- Removable rear wall of a rescue robot's body; it also carries the operator's controls.
- Distances run up the body's sloping rear edge from where it meets the round underside, 6 mm above the swing axis, and sideways from the middle.
- Opening: from 60 to 238 up. The body is 264 wide, and the roof's shoulders round off above.
- A flat gasket, 12 wide, lies between panel and body along all four edges. M4 threads wait at 78, 140 and 202 up, ±126 across, and at 66.5 and 231.5 up, ±42 across.
- It carries a stop button with a 32 mm head, a key switch, a charging socket and a dome antenna. Each takes a 22.3 mm hole and a 28 mm nut behind.
- The stop button must be found at once by a gloved palm.
- Mud, splashes and knocks. One a year.

A flat sheet does this job, so I laser-cut it from 3 mm 5052 and leave it unbent. The alloy stands wet use well.

At 177 × 264 mm it fills the opening with 0.5 mm to spare at top and bottom. The upper corners have a 20 mm radius to follow the shoulders. Ten 4.5 mm holes match the body's threads and press the gasket on every side.

The stop button goes highest, on the middle line at 204 up. Its nut still clears the gasket by 7.5 mm. Key switch and charging socket sit lower, at 168 up and 32 to each side, which puts them 48 mm from the button. The antenna is lowest, at 140. A palm coming from above therefore meets the stop first. All four holes are the same size, so a fitting can be swapped later.

The model, in FreeCAD:

```python
"""Back panel. x runs down the slope, so 204 up is x = -204; z points out of the body, from the face on the gasket."""

import FreeCAD as App
import Part
from FreeCAD import Vector

METRIC = {
    2: (0.4, 2.4, 4.4, 3.8, 1.5),
    2.5: (0.45, 2.9, 5, 4.5, 2),
    3: (0.5, 3.4, 6.5, 5.5, 2.5),
    4: (0.7, 4.5, 8, 7, 3),
    5: (0.8, 5.5, 10, 8.5, 4),
    6: (1, 6.6, 11, 10, 5),
    8: (1.25, 9, 15, 13, 6),
}
PANEL_UNIT_D = 22
PANEL_UNIT_PITCH = 32
PANEL_UNIT_S = 168
STOP_S = 204  # the stop button stands in the middle of the back panel, above key switch and charging socket
ANTENNA_S = 140
BODY_HALF = 132
SIDE_T = 12
PANEL_T, BELLY_LEG, PANEL_TOP, PANEL_CORNER, PANEL_GAP = 3, 60, 237.5, 20, 0.5
PANEL_SCREW_S = (78, 140, 202)
CROSS_SCREW_Y = 42
GASKET_WIDTH = 12
SIDE_IN = BODY_HALF - SIDE_T
PANEL_FOOT = BELLY_LEG + PANEL_GAP


def above(z, points):
    return [Vector(x, y, z) for x, y in points]


PANEL_UNITS = [(-PANEL_UNIT_S, side * PANEL_UNIT_PITCH) for side in (-1, 1)] + [(-ANTENNA_S, 0), (-STOP_S, 0)]


def edge_screws(distances):
    return [(-s, side * (SIDE_IN + SIDE_T / 2)) for s in distances for side in (-1, 1)]


def cross_screws(*distances):
    return [(-s, side * CROSS_SCREW_Y) for s in distances for side in (-1, 1)]


PANEL_FOOT_SCREWS, PANEL_HEAD_SCREWS = cross_screws(PANEL_FOOT + GASKET_WIDTH / 2), cross_screws(PANEL_TOP - GASKET_WIDTH / 2)
PANEL_SCREWS = edge_screws(PANEL_SCREW_S) + PANEL_FOOT_SCREWS + PANEL_HEAD_SCREWS


def drill(shape, places, diameter, depth):
    return shape.cut([Part.makeCylinder(diameter / 2, depth, place, Vector(0, 0, -1)) for place in places])


def clear(shape, places, m, depth):
    """Clearance holes."""
    return drill(shape, places, METRIC[m][1], depth)


def panel_blank(thickness):
    """Its upper corners follow the shoulders."""
    blank = Part.makeBox(PANEL_TOP - PANEL_FOOT, 2 * BODY_HALF, thickness, Vector(-PANEL_TOP, -BODY_HALF, 0))
    corners = [
        e for e in blank.Edges
        if abs(e.CenterOfMass.x + PANEL_TOP) < 0.01 and abs(e.CenterOfMass.z - thickness / 2) < 0.01
    ]
    return blank.makeFillet(PANEL_CORNER, corners)


def panel():
    return clear(panel_blank(PANEL_T), above(PANEL_T, PANEL_SCREWS), 4, PANEL_T)


sheet = drill(panel(), above(PANEL_T, PANEL_UNITS), PANEL_UNIT_D + 0.3, PANEL_T)

result = sheet
Part.show(result)
```
